In a rope hoist driven by a level air cylinder, this part joins the piston rod to the axle of the moving sheaves. 60 are needed a year.

- The rod pulls with up to 9.2 kN. It ends in an M20 x 1.5 thread that projects 26 mm beyond its lock nut.
- The axle is 20 mm across, crosses the rod's line at right angles and must slide in by hand.
- Three sheaves sit on each side of the part. The two packs start 30 mm apart.
- Sheave rims are 88 mm across; the 4 mm rope runs on an 80 mm circle.
- Above and below the axle, 49 mm from it, guard pins keep the ropes in their grooves. They have 8 mm shoulders and M6 ends 11 mm long, and come in from both sides.
- A plate lies 71 mm above the rod's line.
- Rollers on the axle's ends guide the assembly.

A flat cross, flame-cut from S235 and faced to 30 mm, fills the space between the sheave packs and needs no welding. A welded fork would take more work to align.

The rod thread is tapped 29 mm deep into the rear end. That end stands 52 mm from the axle, so the pilot drill stops 3.4 mm short of the axle hole. Round the thread, 36 x 30 mm less the 20 mm hole leaves 766 mm²: 9.2 kN gives 12 MPa. The axle bears on 20 x 30 mm with 15 MPa, in a hole reamed to 20.03 mm so that it slides in.

Two arms reach 57 mm up and down and carry the M6 holes at 49 mm. An 8 mm guard shoulder there passes 1 mm outside the sheave rims, too little for a 4 mm rope to escape. Each hole is tapped right through and takes a pin from either side.

CAD program (OpenSCAD, mm):

```openscad
// Sheave block.

$fn = 96;
eps = 0.01;

PITCH_20 = 1.5;
SLIP_20 = 20.03;  // reamed, for a 20 mm pin that slides in
ROD_THREAD = 36;
BLOCK_W = 30;
BLOCK_REAR = 52;
GUARD_R = 49;
GUARD_PIN_D = 6;
BLOCK_OUTLINE = [[-BLOCK_REAR, 18, 0], [-26, 22, 8], [-9, 57, 5], [9, 57, 5], [22, 12, 8]];

function unit(v) = v / norm(v);

// The points of a corner at p, between a and b, rounded by r.
function rounded(a, p, b, r, steps = 24) =
    r == 0 ? [p] :
    let (
        back = unit(a - p),
        on = unit(b - p),
        half = acos(back * on) / 2,
        centre = p + unit(back + on) * r / sin(half),
        first = p + back * r / tan(half) - centre,
        start = atan2(first[1], first[0]),
        sweep = sign(cross(p - a, b - p)) * (180 - 2 * half)
    )
    [for (i = [0:steps])
        centre + r * [cos(start + sweep * i / steps), sin(start + sweep * i / steps)]];

// A face through the corners, each rounded by its third number.
module outline(corners) {
    n = len(corners);
    points = [for (c = corners) [c[0], c[1]]];
    polygon([for (k = [0:n - 1])
        each rounded(points[(k + n - 1) % n], points[k], points[(k + 1) % n], corners[k][2])]);
}

// The corners of an outline that is symmetric about its x axis.
function above_and_below(half) =
    concat(half, [for (k = [len(half) - 1:-1:0]) [half[k][0], -half[k][1], half[k][2]]]);

// The room of a blind tapped hole below z = 0, with its pilot and the drill's point.
module tapped(d, pitch, depth) {
    pilot = d - pitch;
    low = -(depth + round(2.5 * pitch));
    rotate_extrude()
        polygon([
            [0, eps], [d / 2, eps], [d / 2, -depth], [pilot / 2, -depth],
            [pilot / 2, low], [0, low - 0.3 * pilot]
        ]);
}

difference() {
    rotate([90, 0, 0])
        linear_extrude(height = BLOCK_W, center = true)
            difference() {
                outline(above_and_below(BLOCK_OUTLINE));
                circle(d = SLIP_20);
                for (y = [GUARD_R, -GUARD_R])
                    translate([0, y])
                        circle(d = GUARD_PIN_D);
            }
    translate([-BLOCK_REAR, 0, 0])
        rotate([0, -90, 0])
            tapped(20, PITCH_20, ROD_THREAD - 7);
}
```
